- Joins a strain wave gear's cup to the next link of a robot arm and carries the joint bearing's inner ring. 600 a year; one design for three joints.
- Datum: floor of the link's socket, z = 0, z toward the gear.
- Link: socket 60 mm bore, rim at z = 6; eight M4 threads on 43 mm, first at 22.5 degrees.
- A loose 60 mm bore ring lies on the rim up to z = 12.5, then the bearing, 60 x 76 x 8, up to 20.5. The hub must clamp both solid against the rim.
- Cup: boss 32 mm, seated at z = 8.2, eight M5 screws on 24 mm; its body is 50.4 mm across.
- In one joint a 6 x 15 x 5 ball bearing slides in the hub at z = 3.2 to 8.2 and is stopped toward the link.
- A fixed wall stands at z = 23.5; the bore round the hub is 71 mm.
- Torque: 120 N m peak. Greased, enclosed.

Everything here is round and on one axis, so I turn it from C45 bar and drill the holes from the cup's side.

The bearing seat is 60.02 mm, a light press. A 65 mm shoulder above it pushes the inner ring and the loose ring onto the link's rim. The foot stops 0.2 mm short of the socket's floor, so the bolts always clamp the rings first. With 5 kN in each M4, friction holds 8 x 5,000 x 0.12 x 0.031 = 149 N m, above the 120 asked.

The bore is 53 mm, which leaves 1.3 mm round the cup and 3.5 mm of wall under the bearing. A recess 1 mm deep centres the cup's boss. The M4 heads sink into counterbores outside it, and the M5 threads go right through 8 mm of steel.

The small bearing's pocket is 15 mm with a 12.5 mm lip. All hubs have it, so there is only one part to stock.

The part in build123d (millimetres):

```python
"""Joint hub. Here z = 0 lies 29.5 mm above the socket's floor, toward the gear, so the foot is at z = -29.3."""

import math
from collections import namedtuple
from build123d import *

PITCH = {2: 0.4, 2.5: 0.45, 3: 0.5, 4: 0.7, 5: 0.8, 6: 1, 8: 1.25, 12: 1.5, 20: 1.5}  # ISO 261; M12 and M20 fine, for glands and plugs
CLEARANCE = {2: 2.4, 2.5: 2.9, 3: 3.4, 4: 4.5, 5: 5.5, 6: 6.6, 8: 9}  # ISO 273, medium
CAP_HEAD = {2: 3.8, 2.5: 4.5, 3: 5.5, 4: 7, 5: 8.5}  # ISO 4762
BALL_BEARING = {685: (5, 11, 5), 688: (8, 16, 5), 696: (6, 15, 5), 6801: (12, 21, 5), 6803: (17, 26, 5), 6804: (20, 32, 7)}  # ISO 15, rubber-sealed
FIT = 0.03  # off the diameter of a pilot, or of a seat that is bonded
GRIP = 0.02  # off the hole for a pin that is driven in, and on the seat of a crossed roller bearing
LEAD_IN = -0.4  # in an outline a negative corner is a chamfer, a positive one a radius
ARC = "arc"  # in an outline: a point on the arc between its neighbours
UP = (0, 0, 1)
HANGING = (Align.CENTER, Align.CENTER, Align.MAX)
Holes = namedtuple("Holes", "kind size points out depth through sink pitch", defaults=[None])  # points on the face, out of which "out" points


def tapped(size, points, out, depth, through=False, pitch=None):
    return Holes("tap", size, points, out, depth, through, None, pitch or PITCH[size])


def for_screw(size, points, out, depth, sunk=0.0):
    """Clearance holes, counterbored so deep for a cap head."""
    return Holes("drill", CLEARANCE[size], points, out, depth, True, (CAP_HEAD[size] + 0.5, sunk) if sunk else None)


def polar(r, angle, centre=(0, 0)):
    return centre[0] + r * math.cos(math.radians(angle)), centre[1] + r * math.sin(math.radians(angle))


def bolt_circle(pcd, count, start=0.0, centre=(0, 0)):
    return [polar(pcd / 2, start + 360 * k / count, centre) for k in range(count)]


def at(points, z):
    return [(x, y, z) for x, y in points]


Gear = namedtuple("Gear", "od width pcd screws screw drop pitch_d boss boss_t bore boss_pcd boss_screws boss_screw hub hub_l shaft")
GEAR_20 = Gear(70, 7.5, 62, 12, 3, 21.3, 50.8, 32, 4.3, 16, 24, 8, 5, 21, 4.7, 9)  # strain wave cup sets
BOSS_SEAT = 1  # depth of the recess that centres a cup
ROLLERS_60 = (60, 76, 8)
WEB_T = 6
BEARING_TOP = -9
BEARING_FOOT = BEARING_TOP - ROLLERS_60[2]
HUB_FOOT = -GEAR_20.drop - 8
HUB_BORE, SOCKET_D, HUB_LIP = 53, 65, 12.5  # the lip stops the small ball bearing
HUB_BOLTS = bolt_circle(43, 8, 22.5)


def outline(points):
    """A flat face from its corners; a third number rounds a corner or, if negative, chamfers it."""
    spots, edges, ends = [Vector(p[0], p[1]) for p in points], [], []
    for k, p in enumerate(points):
        last, here, coming, size = spots[k - 1], spots[k], spots[(k + 1) % len(spots)], p[2] if len(p) > 2 else 0
        if size == ARC:
            ends.append((last, here, coming))
            continue
        a, b = (last - here).normalized(), (coming - here).normalized()
        half = math.radians(a.get_angle(b)) / 2
        back = size / math.tan(half) if size > 0 else -size
        ends.append((here + a * back, here + (a + b).normalized() * (size / math.sin(half) - size) if size > 0 else None, here + b * back))
    for (start, middle, end), (onward, _, _) in zip(ends, ends[1:] + ends[:1]):
        if middle is not None:
            edges.append(Edge.make_three_point_arc(start, middle, end))
        elif (end - start).length > 1e-6:
            edges.append(Edge.make_line(start, end))
        if (onward - end).length > 1e-6:
            edges.append(Edge.make_line(end, onward))
    face = Face(Wire(edges))
    return face if face.normal_at().Z > 0 else -face


def turn(section, mode=Mode.ADD, plane=Plane.XY):
    """Revolves a section of (diameter, z) corners about the plane's z."""
    half = Plane.XZ * outline([(p[0] / 2, *p[1:]) for p in section])
    revolve(plane * half, Axis(plane.origin, plane.z_dir), mode=mode)


def drill(*groups):
    """Threads are drawn at their major diameter. Under a blind thread or reamed hole the drill has gone deeper."""
    for h in groups:
        with Locations(*[Plane(p, z_dir=h.out) for p in h.points]):
            Cylinder(h.size / 2, h.depth, align=HANGING, mode=Mode.SUBTRACT)
            if h.kind == "tap" and not h.through:
                Cylinder((h.size - h.pitch) / 2, h.depth + 1.6 * h.pitch, align=HANGING, mode=Mode.SUBTRACT)
            if h.kind == "ream" and not h.through:
                Cylinder(h.size / 2 - 0.1, h.depth + 0.55, align=HANGING, mode=Mode.SUBTRACT)
            if h.sink and h.sink[1]:
                Cylinder(h.sink[0] / 2, h.sink[1], align=HANGING, mode=Mode.SUBTRACT)
            elif h.sink:
                Cone(h.size / 2, h.sink[0] / 2, (h.sink[0] - h.size) / 2, align=HANGING, mode=Mode.SUBTRACT)


def turned_piece(section, *holes):
    with BuildPart() as piece:
        turn(section)
        drill(*holes)
    return piece.part


def boss_bolts(gear):
    return bolt_circle(gear.boss_pcd, gear.boss_screws)


HUB_FLOOR = BOSS_SEAT - GEAR_20.drop
HUB_SEAT = -GEAR_20.drop - BALL_BEARING[696][2]
HUB = [(HUB_LIP, HUB_FOOT, LEAD_IN), (ROLLERS_60[0] - FIT, HUB_FOOT, 2 * LEAD_IN), (ROLLERS_60[0] - FIT, BEARING_FOOT - 1), (ROLLERS_60[0] + GRIP, BEARING_FOOT),
       (ROLLERS_60[0] + GRIP, BEARING_TOP), (SOCKET_D, BEARING_TOP), (SOCKET_D, -WEB_T - 0.8, LEAD_IN), (HUB_BORE, -WEB_T - 0.8, LEAD_IN), (HUB_BORE, HUB_FLOOR),
       (GEAR_20.boss + FIT, HUB_FLOOR, -0.3), (GEAR_20.boss + FIT, -GEAR_20.drop), (BALL_BEARING[696][1], -GEAR_20.drop, LEAD_IN), (BALL_BEARING[696][1], HUB_SEAT), (HUB_LIP, HUB_SEAT)]
HUB_HOLES = [for_screw(4, at(HUB_BOLTS, HUB_FLOOR), UP, HUB_FLOOR - HUB_FOOT, 4.5), tapped(5, at(boss_bolts(GEAR_20), -GEAR_20.drop), UP, -GEAR_20.drop - HUB_FOOT, True)]

result = turned_piece(HUB, *HUB_HOLES)
```
